A NEMA 23 stepper with brake, 0.94 kg, hangs behind a lift screw and drives it by a toothed belt; this part carries the motor and lets the belt be tightened. Measure y to the rear from the screw's axis. The frame's bridge has a flat top that ends at y = 52, with M4 threads at x = ±20 and ±30, y = 40. The motor's axis belongs at y = 81.94, its flange level with the bridge's top and its shaft upward. Its body is 56.4 mm square, and it has a 38.1 mm pilot and M4 threads on a 47.14 mm square. A bearing cap reaches to y = 23, and the rear panel is at y = 112. The belt pulls forward with up to 100 N, 17.5 mm above the bridge. 500 a year, indoors.

Bridge and motor flange share one level, so a flat plate on top of both is enough. It is 72 x 81 mm with R4 corners, cut by laser from 3 mm stainless 304.

The belt's pull acts 16 mm above the plate's middle and gives 1600 N mm. Across the four bridge holes 54 mm of width remain, so the stress is 1600 / 81 mm³ = 20 MPa. The motor's weight bends the plate the other way.

The four bridge holes are slots with 4 mm between their end centres, lying along the belt. The motor body itself limits the forward slide to 1.7 mm, where it meets the bridge. That slack lets the belt go on, and pulling back tightens it.

The pilot hole is 38.4 mm, so the motor is centred by its pilot and the screws only clamp.

The model, in FreeCAD:

```python
"""Motor mount. Here the screw's axis is at y = 100, and the bridge's top at z = 330."""

import FreeCAD as App
import Part
from FreeCAD import Vector

BRIDGE_TOP = 330
SCREW_Y = 100
PLATE_T = 3
BELT_CENTRES = 81.94
MOTOR_Y = SCREW_Y + BELT_CENTRES
MOTOR_HOLES = 47.14
MOTOR_PILOT = 38.1
MOUNT_X, MOUNT_Y, MOUNT_SLOT_Y = 36, (130, 211), 140
CLEARANCE = {2.5: 2.9, 3: 3.4, 4: 4.5, 5: 5.5}


def mirrored(points):
    return [(s * p[0], *p[1:]) for p in points for s in (1, -1)]


def corners(x, y):
    return [(sx * x, sy * y) for sx in (1, -1) for sy in (1, -1)]


def slot(x, y, length, width):
    """A slot along y through the plate, its length taken between the centres of its ends."""
    r = width / 2
    low, high = y - length / 2, y + length / 2
    z = BRIDGE_TOP
    outline = Part.Wire([
        Part.LineSegment(Vector(x + r, low, z), Vector(x + r, high, z)).toShape(),
        Part.Arc(Vector(x + r, high, z), Vector(x, high + r, z), Vector(x - r, high, z)).toShape(),
        Part.LineSegment(Vector(x - r, high, z), Vector(x - r, low, z)).toShape(),
        Part.Arc(Vector(x - r, low, z), Vector(x, low - r, z), Vector(x + r, low, z)).toShape(),
    ])
    return Part.Face(outline).extrude(Vector(0, 0, PLATE_T))


mount = Part.makeBox(2 * MOUNT_X, MOUNT_Y[1] - MOUNT_Y[0], PLATE_T, Vector(-MOUNT_X, MOUNT_Y[0], BRIDGE_TOP))
mount = mount.makeFillet(4, [e for e in mount.Edges if e.BoundBox.ZLength > PLATE_T / 2])

cuts = [Part.makeCylinder(MOTOR_PILOT / 2 + 0.15, PLATE_T, Vector(0, MOTOR_Y, BRIDGE_TOP))]
for x, y in mirrored([(x, MOUNT_SLOT_Y) for x in (20, 30)]):  # slots to tighten the belt
    cuts.append(slot(x, y, 4, CLEARANCE[4]))
for x, y in corners(MOTOR_HOLES / 2, MOTOR_HOLES / 2):
    cuts.append(Part.makeCylinder(CLEARANCE[4] / 2, PLATE_T, Vector(x, MOTOR_Y + y, BRIDGE_TOP)))
mount = mount.cut(cuts)

result = mount
Part.show(result)
```
